The last shaft of a servo's gear train turns a lever through ±51.5°. z is rearwards from the mounting face.

- Lever: 8 mm spline, 16 teeth, 7 mm root, 30° flanks; hub 8 mm long, ahead of z −6.5.
- Seal: for an 8.5 mm shaft, z −0.4 to 1.8, fitted over the front end.
- Needle cups: 9 mm at z 2 to 10, 7 mm at z 26.4 to 35.4.
- Thrust washers: 10.1 mm bore, ending at z 10.3; 5.2 mm bore, starting at z 35.5.
- Pinion: 13 teeth, module 0.7, shift +0.3, 15.4 mm above, z 10.4 to 20. Behind it a 22.6 mm wheel, to z 26.
- Stops: flat faces, z 20.4 to 26.4, parallel to radii 55° either side of straight down, 2.5 mm off them, from 6.2 to 11 mm out.
- Magnet holder: M3 stud at z 46.6, through a 5.4 mm hole.
- Loads: 11.3 N m, 28 N m in a stop overrun, 300 N across the spline, 100 N axial.
- 300 a year.

Centres of 15.4 mm at module 0.7 call for 44 teeth in all, so the gear has 31, with a shift of −0.3. Its teeth carry 11.3 / 0.01085 = 1,040 N over 9.2 mm. That needs carburised flanks, hence 16MnCr5: turned, hobbed, carburised and ground, with the tapped end left soft and the exposed end nickel-plated.

Gear, stop dog and shaft are one piece, so no joint carries the stop's blow. The dog is 5 mm wide to suit the faces and reaches 9.2 mm from the axis. That is inside the gear's 9.77 mm root radius, so the hob runs out over it. It points away from the pinion, and its 7.5 mm hub clears the neighbouring wheel by 0.35 mm.

Diameters rise from the front: 8 mm spline, 8.5 mm seal land with a ramp, 9 mm journal. The seal thus passes the spline unharmed. At the 7 mm spline root, peak torque gives 16 × 11,300 / (π × 7³) = 168 MPa of shear.

CAD program (CadQuery, mm):

```python
"""Output shaft."""

from math import acos, cos, degrees, pi, radians, sin, sqrt, tan
import cadquery as cq


class Gear:
    def __init__(self, module, teeth, shift, backlash, pressure_angle=20):
        self.module = module
        self.teeth = teeth
        self.shift = shift
        self.backlash = backlash
        self.pressure_angle = pressure_angle

    @property
    def pitch_d(self):
        return self.module * self.teeth

    @property
    def tip_d(self):
        return self.module * (self.teeth + 2 + 2 * self.shift)

    @property
    def root_d(self):
        return self.module * (self.teeth - 2.5 + 2 * self.shift)

    @property
    def base_d(self):
        return self.pitch_d * cos(radians(self.pressure_angle))

    def half_tooth(self, radius):
        """Half the angle that an involute tooth spans at a radius, in degrees."""
        angle, roll = radians(self.pressure_angle), acos(min(self.base_d / 2 / radius, 1))
        thickness = self.module * (pi / 2 + 2 * self.shift * tan(angle)) - self.backlash
        return degrees(thickness / self.pitch_d + tan(angle) - angle - tan(roll) + roll)


class Bearing:
    def __init__(self, bore, outside, width, tight=0.01):
        self.bore = bore
        self.outside = outside
        self.width = width
        self.tight = tight


class Hub:
    """A wheel's press seat: bore, interference, where it starts, its length, and the knurled part of that, next to the shoulder."""

    def __init__(self, bore, tight, z, length, knurl, lead_in):
        self.bore = bore
        self.tight = tight
        self.z = z
        self.length = length
        self.knurl = knurl
        self.lead_in = lead_in


def polar(radius, angle, x=0, y=0):
    return x + radius * cos(radians(angle)), y + radius * sin(radians(angle))


LEAD_IN, EDGE_BREAK = 0.3, 0.15
M3 = 3
POINT_ANGLE = 140
SHAFT_D, SHAFT_TIP_Z, SPLINE_END_Z, RUN_OUT_R = 8, -16.2, -6.5, 7
SPLINE_TEETH, SPLINE_ROOT_D, SPLINE_ROOT_W, SPLINE_FLANK = 16, 7, 0.3, 30
CENTRE_HOLE_D, CENTRE_HOLE_DEPTH = 1.5, 2.5
INDEX_DOT, INDEX_DOT_D, INDEX_DOT_DEPTH = polar(2.3, 228), 1, 0.2
WHEEL_4 = Gear(0.7, 31, -0.3, 0.015)
HK0908 = Bearing(9, 13, 8, 0.02)
HK0709 = Bearing(7, 11, 9, 0.02)
JOURNAL_OVER = 0.004
END_PLAY = 0.1
WASHER_T = 0.3
WALL_Z = 10
BRIDGE_Z = 26.4
FRONT_CUP_Z, REAR_CUP_END_Z = WALL_Z - HK0908.width, BRIDGE_Z + HK0709.width
WHEEL_4_Z, WHEEL_4_END_Z, SHOULDER_R = WALL_Z + WASHER_T + END_PLAY, 19.6, 0.5
HUB_3 = Hub(7.5, 0.02, 20, 6, 2, LEAD_IN)
DOG_W, DOG_R, DOG_HUB_D, DOG_NECK_R, DOG_CORNER_R, DOG_END_Z = 5, 9.2, 7.5, 4.5, 0.5, 26
SEAL_LAND_D, SEAL_RAMP_Z, SEAL_RAMP_L, JOURNAL_RAMP_L = 8.5, -2, 1, 0.5  # the lip passes clear of the spline and rides up the ramp
SHAFT_END_Z = 46.6
SHAFT_END_D = 5
SHAFT_HOLE_DEPTH = 6.5
OUTPUT_STEPS = SHAFT_TIP_Z, [(SHAFT_D, SEAL_RAMP_Z), (SEAL_LAND_D, FRONT_CUP_Z + END_PLAY, SEAL_RAMP_L),
                             (HK0908.bore + JOURNAL_OVER, WHEEL_4_Z, JOURNAL_RAMP_L), (WHEEL_4.tip_d, WHEEL_4_END_Z),
                             (HK0709.bore + JOURNAL_OVER, REAR_CUP_END_Z), (SHAFT_END_D, SHAFT_END_Z)]


def level(z):
    return cq.Workplane("XY", origin=(0, 0, z))


def turned(points):
    """(radius, z) points, revolved about Z."""
    return cq.Workplane("XZ").polyline(points).close().revolve(360, (0, 0, 0), (0, 1, 0))


def corner_chamfer(rise, edge):
    """A slight step is all lead-in, a narrow shoulder stays square, and a wide one is chamfered."""
    return max(rise, 0) if rise < 0.2 else 0 if rise < 0.35 else edge


def shaft_outline(start, steps):
    """(radius, z) along a stepped shaft, with a chamfer on every outer corner that has room for one."""
    points, radii = [], [0, *(d / 2 for d, *_ in steps), 0]
    for before, radius, after, (_, end, *ramp) in zip(radii, radii[1:], radii[2:], steps):
        edge = min(LEAD_IN if radius > 2.6 else EDGE_BREAK, (end - start) / 3)
        front, rear = corner_chamfer(radius - before, edge), corner_chamfer(radius - after, edge)
        points += [(before, start), (radius, start + ramp[0])] if ramp else [(radius - front, start), (radius, start + front)]
        points += [(radius, end - rear), (radius - rear, end)]
        start = end
    return list(dict.fromkeys((round(r, 4), round(z, 4)) for r, z in points))


def stepped_shaft(start, steps):
    return turned([(0, start), *shaft_outline(start, steps), (0, steps[-1][1])])


def gear_outline(plane, gear, beyond=0):
    """Involute teeth, one of them on +X."""
    root, tip, pitch, half_tooth = gear.root_d / 2, gear.tip_d / 2 + beyond, 360 / gear.teeth, gear.half_tooth
    foot = max(gear.base_d / 2, root)
    radii = [foot + (tip - foot) * (k / 4) ** 1.5 for k in range(5)]
    outline = plane.moveTo(*polar(root, -half_tooth(root)))
    for k in range(gear.teeth):
        middle = k * pitch
        rising = [polar(r, middle - half_tooth(r)) for r in radii]
        falling = [polar(r, middle + half_tooth(r)) for r in reversed(radii)]
        outline = (
            outline.lineTo(*rising[0])
            .spline(rising[1:], includeCurrent=True)
            .threePointArc(polar(tip, middle), falling[0])
            .spline(falling[1:], includeCurrent=True)
            .lineTo(*polar(root, middle + half_tooth(root)))
            .threePointArc(polar(root, middle + pitch / 2), polar(root, middle + pitch - half_tooth(root)))
        )
    return outline.close()


def cut_teeth(body, gear, start, end):
    gaps = gear_outline(level(start).circle(gear.tip_d), gear, beyond=0.02).extrude(end - start)
    return body.cut(gaps)


def cut_blind_hole(body, place, diameter, mouth, floor, drill=None):
    """A hole that ends in the drill's point."""
    r, point_r, way = diameter / 2, (drill or diameter) / 2, 1 if floor > mouth else -1
    tip = floor + way * point_r / tan(radians(POINT_ANGLE / 2))
    points = list(dict.fromkeys([(0, mouth), (r, mouth), (r, floor), (point_r, floor), (0, tip)]))
    return body.cut(turned(points).translate((*place, 0)))


def spline_groove():
    """One groove of the spline, which runs out toward the seal."""
    root, top, narrow = SPLINE_ROOT_D / 2, SHAFT_D / 2 + 0.1, SPLINE_ROOT_W / 2
    wide = narrow + (top - root) * tan(radians(SPLINE_FLANK))
    return (
        level(SPLINE_END_Z)
        .polyline([(root, -narrow), (top, -wide), (top, wide), (root, narrow)])
        .close()
        .extrude(SHAFT_TIP_Z - SPLINE_END_Z)
        .faces(">Z").wires().toPending()
        .revolve(30, (root + RUN_OUT_R, 0, 0), (root + RUN_OUT_R, 1, 0))
    )


def stop_dog():
    """The stop dog and its hub; it points away from the mesh."""
    x = DOG_W / 2
    neck_y, end_y = -sqrt((DOG_HUB_D / 2) ** 2 - x ** 2), -sqrt(DOG_R ** 2 - x ** 2)
    return (
        level(WHEEL_4_END_Z)
        .moveTo(x, neck_y)
        .threePointArc((0, DOG_HUB_D / 2), (-x, neck_y))
        .lineTo(-x, end_y)
        .threePointArc((0, -DOG_R), (x, end_y))
        .close()
        .extrude(DOG_END_Z - WHEEL_4_END_Z)
        .edges("|Z").edges(">Y").fillet(DOG_NECK_R)
        .edges("|Z").edges("<Y").fillet(DOG_CORNER_R)
    )


# stop dog, output gear and the magnet holder's thread
shaft = stepped_shaft(*OUTPUT_STEPS).union(stop_dog())
gear_sides = shaft.faces("|Z").filter(lambda face: WALL_Z <= face.Center().z <= HUB_3.z).vals()
shaft = shaft.newObject([edge for side in gear_sides for edge in side.innerWires()[0].Edges()]).fillet(SHOULDER_R)
shaft = cut_teeth(shaft, WHEEL_4, WHEEL_4_Z, WHEEL_4_END_Z)
shaft = cut_blind_hole(shaft, (0, 0), M3, SHAFT_END_Z, SHAFT_END_Z - SHAFT_HOLE_DEPTH, drill=2.5)

# spline, centre hole and index dot
groove = spline_groove()
for k in range(SPLINE_TEETH):
    shaft = shaft.cut(groove.rotate((0, 0, 0), (0, 0, 1), k * 360 / SPLINE_TEETH))
shaft = cut_blind_hole(shaft, (0, 0), CENTRE_HOLE_D, SHAFT_TIP_Z, SHAFT_TIP_Z + CENTRE_HOLE_DEPTH)
shaft = cut_blind_hole(shaft, INDEX_DOT, INDEX_DOT_D, SHAFT_TIP_Z, SHAFT_TIP_Z + INDEX_DOT_DEPTH)

result = shaft
```
